The supports of a panel hoist's cradle are open square tubes, 38 mm outside with corners of 2.5 mm radius, and the paper face of a plasterboard sheet lies across them. This piece closes a tube's end, covers its sawn edges and keeps them from marking the sheet or the user's hands; it must go on by hand, stay on when it is knocked or dragged along a wall, and stand up to dust and cold storage. With eight to a hoist, 24,000 are needed a year.

A soft cap that grips the outside covers the sawn edges, which a plug inside the tube would leave bare. At 24,000 a year an injection mould pays, and thermoplastic elastomer gives both the stretch and the soft face.

The bore is 37.6 mm at the mouth and 37.2 mm at the floor, so the cap stretches by 0.4 to 0.8 mm over the 38 mm tube and tightens as it goes home. It grips over 22 mm. The bore's corners repeat the tube's 2.5 mm radius.

Walls and floor are about 2 mm, even enough to cool without sink marks. The cap thus stands nearly 2 mm proud of the tube, and the sheet touches soft plastic before steel. Its outer end is rounded by 1.5 mm so that it slides along a wall instead of catching.

Draft of 1° outside and 0.5° inside lets it leave the mould.

CAD program (FreeCAD, mm):

```python
"""End cap."""

import math
import FreeCAD as App
import Part
from FreeCAD import Vector


def tan(angle):
    return math.tan(math.radians(angle))


SQUARE = 38
CAP_WALL, CAP_L = 2, 24

bore, deep = SQUARE - 0.8 + 2 * (CAP_L - CAP_WALL) * tan(0.5), CAP_L - CAP_WALL

Z_AXIS = Vector(0, 0, 1)


def rounded_square(side, radius, height, taper):
    """Tapered block standing on z = -deep, its corners are quarter cones."""
    inset = height * tan(taper)
    half = side / 2
    c = half - radius  # corner axes
    bottom, top = -deep, height - deep

    profile = Part.makePolygon([
        Vector(-half, -c, bottom),
        Vector(half, -c, bottom),
        Vector(half - inset, -c, top),
        Vector(-half + inset, -c, top),
        Vector(-half, -c, bottom),
    ])
    bar = Part.Face(profile).extrude(Vector(0, 2 * c, 0))
    corner = Part.makeCone(radius, radius - inset, height, Vector(c, c, bottom), Z_AXIS, 90)

    parts = [bar.rotated(Vector(0, 0, 0), Z_AXIS, 90)]
    parts += [corner.rotated(Vector(0, 0, 0), Z_AXIS, a) for a in (0, 90, 180, 270)]
    return bar.multiFuse(parts).removeSplitter()


def edges_at(shape, z):
    return [e for e in shape.Edges if all(abs(v.Z - z) < 1e-5 for v in e.Vertexes)]


pocket = rounded_square(bore, 2.5, deep, 0.5)

cap = rounded_square(bore + 2 * CAP_WALL, 2.5 + CAP_WALL, CAP_L, 1)
cap = cap.makeFillet(1.5, edges_at(cap, CAP_WALL))
cap = cap.cut(pocket)

# floor of the pocket
cap = cap.makeFillet(0.5, edges_at(cap, 0))

result = cap
Part.show(result)
```
